Along the left edge of a pool vacuum's head sits a carrier for nylon tufts, each 2.7 mm thick and 22 mm long and stapled 5.4 mm deep, which sweep the floor and the foot of a wall; 30,000 carriers are needed a year. With heights taken from the floor, the head offers a skirt from 7 to 19.5 mm and a shelf at 19.5 mm, 4.7 mm deep, along 149 mm of edge that turns two corners of 32 and 17 mm radius. Measured along that edge from the front, the shelf has slots of 2.6 x 6.4 mm at 8, 48 and 70%, each with a ledge on its inner side whose underside lies at 13.2 mm, and slots of 1.6 x 5.2 mm at 22 and 60%; the long slots start 1.85 mm in from the skirt's foot, the short ones 2.45 mm; the carrier is fitted from above, in chlorinated water and sun, and gets knocked against walls.

The tufts must reach both wall and floor, so there are two rows. Twelve point straight out at 16 mm height, about 12.5 mm apart. Eleven between them leave at 11.6 mm and droop by 37 degrees: 16.6 mm of free length brings the middle of their tips down to 1.6 mm above the floor, and as the tufts splay to about 5.4 mm there, their lower filaments touch it.

The carrier laps over the shelf and down the skirt. Its wall of 4.2 mm is too thin for a 5.4 mm hole with a skin behind it, so each upper tuft gets a pad 2.8 mm proud.

Three hooks go through the long slots and catch under the ledges with 0.2 mm of room. Each bends by 0.8 mm over some 7 mm of length, a strain of about 5% at most, which PP takes. Two tabs in the short slots locate the carrier. It is injection moulded, and the holes are drilled afterwards, because they point in many directions round the corners.

CAD program (build123d, mm):

```python
"""Left brush."""

from math import radians, sin, tan
from build123d import *

DRAFT = 0.6
SHUT_OFF = 3
HEAD_WALL = 2
DECK_Z = 21
NOSE_R, NOSE_ANGLE = 138, 37
FRONT_CORNER, REAR_CORNER, TAIL = (-44, 114, 32), (56, 120, 17), (63, 0, 500)  # x, y, radius
NOSE_TIP = FRONT_CORNER[0] - FRONT_CORNER[1] * tan(radians(NOSE_ANGLE))
TUFT_D = 2.7
TUFT_DEPTH = 2 * TUFT_D
CARRIER_Z, CARRIER_WALL, CARRIER_LAP, CARRIER_START_Y, CARRIER_END_Y = 9.5, 4.2, 4.4, 87, 96
SHELF_Z = DECK_Z - 1.5
TUFTS, UPPER_TUFT_Z, LOWER_TUFT_Z, LOWER_TUFT_DROOP, PAD, LOWER_PAD = 12, 16, 11.6, 37, 2.8, 1.8
HOOKS, HOOK_WIDTH, HOOK_THICK, HOOK_BARB, CATCH_Z = (0.08, 0.48, 0.7), 6, 1.1, 0.85, 13  # shares of the carrier's length
HOOK_SLOT = 2.6  # it passes a hook's head, and the hook's root fills it
TABS, TAB = (0.22, 0.6), (-4, -2.5, -2.5, 2.5)  # they locate the carrier
CUT = Mode.SUBTRACT
ALONG_X = Rot(0, 90, 0)


def slope(length, draft=DRAFT):
    return abs(length) * tan(radians(draft))


def outline(*corners, closed=True):
    """A wire through corners (x, y), or (x, y, radius) where the corner is rounded."""
    points, runs = [Vector(*c[:2]) for c in corners], []
    for k, (corner, p) in enumerate(zip(corners, points)):
        if len(corner) < 3:
            runs.append([p])
            continue
        a, b = (points[k - 1] - p).normalized(), (points[(k + 1) % len(points)] - p).normalized()
        half, r = radians(a.get_angle(b)) / 2, corner[2]
        runs.append([p + a * (r / tan(half)), p + (a + b).normalized() * (r / sin(half) - r), p + b * (r / tan(half))])
    edges = []
    for run, following in zip(runs, runs[1:] + (runs[:1] if closed else [])):
        edges += [Edge.make_three_point_arc(*run)] if len(run) == 3 else []
        edges.append(Edge.make_line(run[-1], following[0]))
    return Wire(edges)


def oblong(x0, x1, y0, y1, r=0):
    return Face(outline(*[(x, y, r) if r else (x, y) for x, y in ((x0, y0), (x1, y0), (x1, y1), (x0, y1))]))


def turned(*profile, angle=360):
    """A profile of (radius, z) turned about Z."""
    return Solid.revolve(Plane.XZ * Face(outline(*profile)), angle, Axis.Z)


def post(d, z0, z1, draft=DRAFT):
    """Round, d across at z0, narrowing toward z1."""
    return turned((0, z0), (d / 2, z0), (d / 2 - slope(z1 - z0, draft), z1), (0, z1))


def raised(face, z0, z1, draft=DRAFT):
    """A face of the XY plane, at z0, narrowing toward z1."""
    solid = Solid.extrude(Pos(0, 0, z0) * face, (0, 0, z1 - z0))
    sides = [f for f in solid.faces() if f.bounding_box().size.Z > 0.01]
    return solid.draft(sides, Plane((0, 0, z0), z_dir=(0, 0, z1 - z0)), draft) if draft else solid


def across(half, *corners):
    """An outline of (x, z), from y = -half to half."""
    return Solid.extrude(Plane.XZ.offset(half) * Face(outline(*corners)), (0, 2 * half, 0))


def flanks(half, z0, z1, draft=DRAFT):
    """All between two drafted planes, 2 x half apart in y at z0."""
    top = half - slope(z1 - z0, draft)
    return Rot(0, 0, 90) * across(150, (-half, z0), (half, z0), (top, z1), (-top, z1))


def level(edges, z):
    """Those that lie at that height."""
    return [e for e in edges if abs(e.bounding_box().min.Z - z) + abs(e.bounding_box().max.Z - z) < 0.01]


def round_edges(solid, z, r):
    """Rounds the edges of the face at that height."""
    return solid.fillet(r, level(solid.edges(), z))


def head_plan(grow=0):
    left = lambda c: (c[0], -c[1], c[2])
    wire = outline((NOSE_TIP, 0, NOSE_R), left(FRONT_CORNER), left(REAR_CORNER), TAIL, REAR_CORNER, FRONT_CORNER)
    return Face(wire.offset_2d(grow) if grow else wire)


def along_edge(share, side=1):
    """A place on the head's edge under a side brush; x points outward."""
    start = (NOSE_TIP + CARRIER_START_Y * tan(radians(NOSE_ANGLE)), CARRIER_START_Y)
    end = (TAIL[0] + (REAR_CORNER[0] - TAIL[0]) * CARRIER_END_Y / REAR_CORNER[1], CARRIER_END_Y)
    path = outline(start, FRONT_CORNER, REAR_CORNER, end, closed=False)
    p, way = path.position_at(share), path.tangent_at(share)
    return Plane((p.X, side * p.Y, 0), x_dir=(-way.Y, side * way.X, 0), z_dir=(0, 0, 1)).location


def brush_zone(grow=0):
    """The part of the plan that the right side brush spans."""
    ends = [(along_edge(share) * Pos(x, y)).position for share, x, y in ((0, 25, grow), (0, -12, grow), (1, -12, -grow), (1, 25, -grow))]
    return Face(outline(*[(p.X, p.Y) for p in ends], (ends[3].X, 150), (ends[0].X, 150)))


def tuft_share(k):
    return (k + 0.45) / (TUFTS - 0.1)


def tuft_places(side):
    """Where each tuft of a side brush leaves its carrier; z points along the tuft."""
    upper = [along_edge(tuft_share(k), side) * Pos(CARRIER_WALL + PAD, 0, UPPER_TUFT_Z) * ALONG_X for k in range(TUFTS)]
    lower = [along_edge(tuft_share(k + 0.5), side) * Pos(CARRIER_WALL + LOWER_PAD, 0, LOWER_TUFT_Z) * Rot(0, 90 + LOWER_TUFT_DROOP, 0) for k in range(TUFTS - 1)]
    return upper + lower


def lower_pad():
    """A bump on the carrier, whose underside stands square to a drooping tuft."""
    face = lambda z: (CARRIER_WALL + LOWER_PAD + (z - LOWER_TUFT_Z) * tan(radians(LOWER_TUFT_DROOP)), z)
    crest, root, half = face(LOWER_TUFT_Z + 1.8), CARRIER_WALL - 1, TUFT_D / 2 + 1.3
    pad = across(half + 1, (root, CARRIER_Z), face(CARRIER_Z), crest, (crest[0] + 0.1, UPPER_TUFT_Z), (root, UPPER_TUFT_Z + 3.5))
    return pad & (flanks(half, UPPER_TUFT_Z, CARRIER_Z, 2) + flanks(half, UPPER_TUFT_Z, UPPER_TUFT_Z + 3.5, 20))


def hook_flanks():
    return flanks(HOOK_WIDTH / 2 + slope(5, SHUT_OFF), SHELF_Z + 5, CARRIER_Z, SHUT_OFF)


def make_right_brush(drilled=True):
    """The carrier of a side brush: it laps over the head's edge and clips on by three hooks."""
    top, x = SHELF_Z + HEAD_WALL, -CARRIER_LAP
    with BuildPart() as carrier:
        add(round_edges(raised(head_plan(CARRIER_WALL), UPPER_TUFT_Z, top, 2), top, 1.5) & raised(brush_zone(), UPPER_TUFT_Z, top + 1, 1))
        add(raised(head_plan(CARRIER_WALL), UPPER_TUFT_Z, CARRIER_Z, 1) & raised(brush_zone(), UPPER_TUFT_Z, CARRIER_Z, 1))
        add(raised(head_plan(0.1), CARRIER_Z, SHELF_Z, 1), mode=CUT)
        add(raised(head_plan(x + 0.3), SHELF_Z, top, -2), mode=CUT)
        with Locations(*tuft_places(1)[:TUFTS]):
            add(post(TUFT_D + 3.5, -PAD - 1, 0, 8))
        with Locations(*[along_edge(tuft_share(k + 0.5)) for k in range(TUFTS - 1)]):
            add(lower_pad())
        with Locations(*[along_edge(share) for share in HOOKS]):
            hook = across(HOOK_WIDTH, (x + 0.35, SHELF_Z + 0.5), (x + 0.1, CATCH_Z), (x - HOOK_BARB, CATCH_Z), (x - HOOK_BARB, CATCH_Z - 0.6),
                          (x + 0.4, CATCH_Z - 2.4), (x + HOOK_THICK, CATCH_Z - 2.4), (x + HOOK_SLOT - 0.1, SHELF_Z + 0.5))
            add(hook & hook_flanks())
        with Locations(*[along_edge(share) for share in TABS]):
            add(raised(oblong(*TAB), SHELF_Z + 0.5, SHELF_Z - HEAD_WALL, 1))
        if drilled:
            with Locations(*tuft_places(1)):
                add(turned((0, 2), (TUFT_D / 2, 2), (TUFT_D / 2, -TUFT_DEPTH), (0, -TUFT_DEPTH - TUFT_D / 2 / tan(radians(59)))), mode=CUT)
    return carrier.part


drilled = True

with BuildPart() as carrier:
    add(mirror(make_right_brush(drilled), about=Plane.XZ, mode=Mode.PRIVATE))

result = carrier.part
```
